A belt pulley at the rear of a robot's elbow must turn a reducer about 230 mm further forward, while cables pass through the middle. This shaft joins the two.

From its rear end, taken as zero:
- the pulley, bore 40 mm, covers 0 to 14 mm, with an M4 set screw at 8;
- a ball bearing, 40 × 52 × 7 mm, covers 23 to 30 mm, and its inner ring turns with the shaft;
- the reducer's input has a 40 mm socket from 227 to 245 mm, with an M5 set screw at 236.

Inside runs a cable tube of 31 mm that does not turn with the shaft and must not be touched. Outside is a fixed guard with a 56 mm bore. Peak torque is 5.7 N m, at 2,500 rpm. The reducer locates itself, so the shaft must not push on it. 150 a year.

The torque hardly matters here: at the 40 mm ends with a 34 mm bore, 5.7 N m shears the wall with about 1 MPa. The cable tube decides the bore. At 34 mm it clears the tube by 1.5 mm all round.

Drawn C45 tube, 45 mm outside with a 5.5 mm wall, is a standard size and already has that bore, so only the outside and the end faces are turned: to 43 mm along the middle, and to 40 mm at both ends. The step from 43 to 40 mm gives the bearing its shoulder at 30 mm. The bearing's seat is 40.01 mm, a light press, because the inner ring turns. Under the pulley and in the reducer's socket the shaft is 39.96 mm and slides in by hand.

The front shoulder and the front end both stop 0.5 mm short of the reducer, so the shaft can't push on it.

Each set screw gets a flat 0.5 mm deep, which leaves 2.5 mm of wall under its tip.

The model, in CadQuery:

```python
"""J4 hollow shaft. Its z points forward, and its rear end, the brief's zero, is at z = -55."""

import cadquery as cq

TIGHT = 0.01  # interference of the ring of a bearing that turns against the load
SLIP = 0.04  # comes off a pilot or hub that slides into an H7 bore, and half of it off a thin shaft
FLOAT = 0.5  # axial room at each bearing or shaft end that only steadies what a reducer locates
LEDGE = -25
J4_SHAFT_BORE = 34
SMALL_REACH = 30
PULLEY_WIDE = 14

J4_BELT_X, J4_SHAFT_END = LEDGE - SMALL_REACH + PULLEY_WIDE, 190
J4_SHAFT_REAR = J4_BELT_X - PULLEY_WIDE
J4_SHAFT_FRONT = J4_SHAFT_END - FLOAT
J4_FLAT_DEEP = 0.5
CHAMFER = 0.5

slip_r = (40 - SLIP) / 2
tight_r = (40 + TIGHT) / 2
body_r = 43 / 2
shoulder = 172 - FLOAT

# Half section as (radius, height)
shaft = (
    cq.Workplane("XZ")
    .polyline([
        (J4_SHAFT_BORE / 2, J4_SHAFT_REAR),
        (slip_r - CHAMFER, J4_SHAFT_REAR),
        (slip_r, J4_SHAFT_REAR + CHAMFER),
        (slip_r, LEDGE - 9),
        (tight_r, LEDGE - 9),
        (tight_r, LEDGE),
        (body_r, LEDGE),
        (body_r, shoulder - CHAMFER),
        (body_r - CHAMFER, shoulder),
        (slip_r, shoulder),
        (slip_r, J4_SHAFT_FRONT - CHAMFER),
        (slip_r - CHAMFER, J4_SHAFT_FRONT),
        (J4_SHAFT_BORE / 2, J4_SHAFT_FRONT),
    ])
    .close()
    .revolve(360, (0, 0, 0), (0, 1, 0))
)

# Flats for the set screws, on the +x side of the shaft
flats = (
    cq.Workplane("YZ", origin=(40 / 2 - J4_FLAT_DEEP, 0, 0))
    .pushPoints([(0, J4_BELT_X - 6), (0, J4_SHAFT_END - 9)])
    .rect(40, 8)
    .extrude(J4_FLAT_DEEP)
)

result = shaft.cut(flats)
```
